On a dividing head's hole plate, two identical arms mark off the holes to count at each step; one is used turned over on top of the other. The angle between them is set by hand and must then stay put while the pair is swung round together.

Both turn on a 19.96 mm boss that stands out of the plate. The plate's holes are 2.5 mm, on circles from 27 to 44 mm radius. The index pin must stop the counting edge when in its hole; it is 2.47 mm thick at the plate and flares to 4.3 mm at 5 mm above it. Pulled out, its tip clears the plate by 6 mm and has to pass over the pair. A light spring presses on the upper arm round the boss, 5 mm above the plate.

Finger loads only, in oil and chips. Yearly quantity: 3,000, two per head.

Each arm is a 34 mm ring with a blade. The rings are 2.5 mm thick, so the pair stacks to 5 mm and the lifted pin passes 1 mm above. The blades are 4.8 mm thick, so both stand almost the full height of the stack and the pin meets either one.

The counting edge is straight and lies 1.25 mm off the radial line, half a hole, in line with the holes' sides. The pin's flare stops it less than 1 mm short of that, too little to point at the wrong hole. The edge runs out to 47 mm, past the outer circle. Turning one arm over makes the two edges face each other.

An M3 thread beside the ring holds the setting: a screw and wide washer clamp the other arm's ring, which stands 0.2 mm above the blade and so is pinched first. Both arms have the thread, which keeps them one part. S235 is ample for finger loads. The stepped thickness makes it a milling job.

CAD program (CadQuery, mm):

```python
"""Sector arm. Two are laid ring to ring, one turned over."""

from math import cos, radians, sin, sqrt
import cadquery as cq


def polar(r, angle):
    return r * cos(radians(angle)), r * sin(radians(angle))


BOSS_D = 20
INDEX_HOLE = 2.5
SECTOR_R = 17
SECTOR_T = 2.5
SECTOR_GAP = 0.2
BLADE = [(10, -INDEX_HOLE / 2), (10, -10.5), (24, -10.5), (47, -5), (47, -INDEX_HOLE / 2)]  # its outline
SECTOR_SCREW_R = 20
SECTOR_SCREW_ANGLE = -17
SECTOR_TOP = 2 * SECTOR_T - SECTOR_GAP
ROOT_R = 3


def sector_outline():
    # centres of the root fillets, between the ring and the blade's long sides
    top, bottom = BLADE[0][1], BLADE[1][1]
    y1, y2 = top + ROOT_R, bottom - ROOT_R
    x1 = sqrt((SECTOR_R + ROOT_R) ** 2 - y1**2)
    x2 = sqrt((SECTOR_R + ROOT_R) ** 2 - y2**2)
    k = SECTOR_R / (SECTOR_R + ROOT_R)
    return (
        cq.Workplane("XY")
        .moveTo(x2, bottom)
        .lineTo(*BLADE[2])
        .lineTo(*BLADE[3])
        .lineTo(*BLADE[4])
        .lineTo(x1, top)
        .tangentArcPoint((k * x1, k * y1), relative=False)
        .threePointArc((-SECTOR_R, 0), (k * x2, k * y2))
        .tangentArcPoint((x2, bottom), relative=False)
        .close()
    )


recess = cq.Workplane("XY", origin=(0, 0, SECTOR_T)).circle(SECTOR_R + SECTOR_GAP).extrude(SECTOR_T)

arm = (
    sector_outline()
    .extrude(SECTOR_TOP)
    .edges("|Z and >X")
    .fillet(1)
    .cut(recess)
    .copyWorkplane(cq.Workplane("XY", origin=(0, 0, SECTOR_TOP)))
    .pushPoints([(0, 0)])
    .hole(BOSS_D)
    .pushPoints([polar(SECTOR_SCREW_R, SECTOR_SCREW_ANGLE)])
    .hole(3)
)

result = arm
```
